Above each pull-up bar of our training rig, a beam carries rings, ropes and bags. It spans the 1,038 mm between two upright steel plates, each 75 mm wide and 425 mm tall.

Measured down from the plates' top edge, the beam has the space from 72 to 189 mm. Above that a socket must reach the bolts, and below it a slot stays open. The beam's axis is at 125 mm, on the plates' centreline.

A load of 1,500 N may hang anywhere along it. Users move their gear sideways in steps of 100 mm or less, and the gear's pegs need 22 mm holes that run level through the beam. Indoor use; 1,200 a year.

Square tube, 75 x 75 x 3 mm in S355, is as wide as the plates and takes up 87.5 to 162.5 mm of the height allowed. It is sawn square to 1,038 mm, drilled through both side walls in a jig, welded between the plates and powder coated with them.

Seventeen 22 mm holes at 60 mm pitch give finer steps than asked. They lie at mid-height, where bending stress is lowest, so they cost little strength. The outermost are 39 mm from the ends, which leaves 28 mm of solid wall beside the weld.

With the load at midspan and the ends taken as free to turn, the stress is 1,500 × 1,038 / 4 / 19,000 = 20 MPa. Strength is ample.

The model, in OpenSCAD:

```openscad
// End beam. The origin is at midspan on its axis, 125 mm below the plates' top edge; x runs along the beam, z up.

$fn = 96;

TUBE = 75;
WALL = 3;
TUBE_R = 6;  // two walls, as the standard has it
HOLE = 22;  // ISO 273 clearance for M20 bolts and accessory pegs
END_BAY = 1125;
END_T = 6;  // thickness of the plates at the beam's ends
BEAM_COUNT = 17;
BEAM_PITCH = 60;
END_L = END_BAY - TUBE - 2 * END_T;

module rounded_square(size, r) {
    offset(r = r)
        offset(delta = -r)
            square(size, center = true);
}

module square_tube(length) {
    rotate([90, 0, 90])
        linear_extrude(height = length, center = true)
            difference() {
                rounded_square(TUBE, TUBE_R);
                rounded_square(TUBE - 2 * WALL, TUBE_R - WALL);
            }
}

module holes() {
    for (i = [0 : BEAM_COUNT - 1])
        translate([(i - (BEAM_COUNT - 1) / 2) * BEAM_PITCH, 0, 0])
            rotate([90, 0, 0])
                cylinder(h = 2 * TUBE, d = HOLE, center = true);
}

difference() {
    square_tube(END_L);
    holes();
}
```
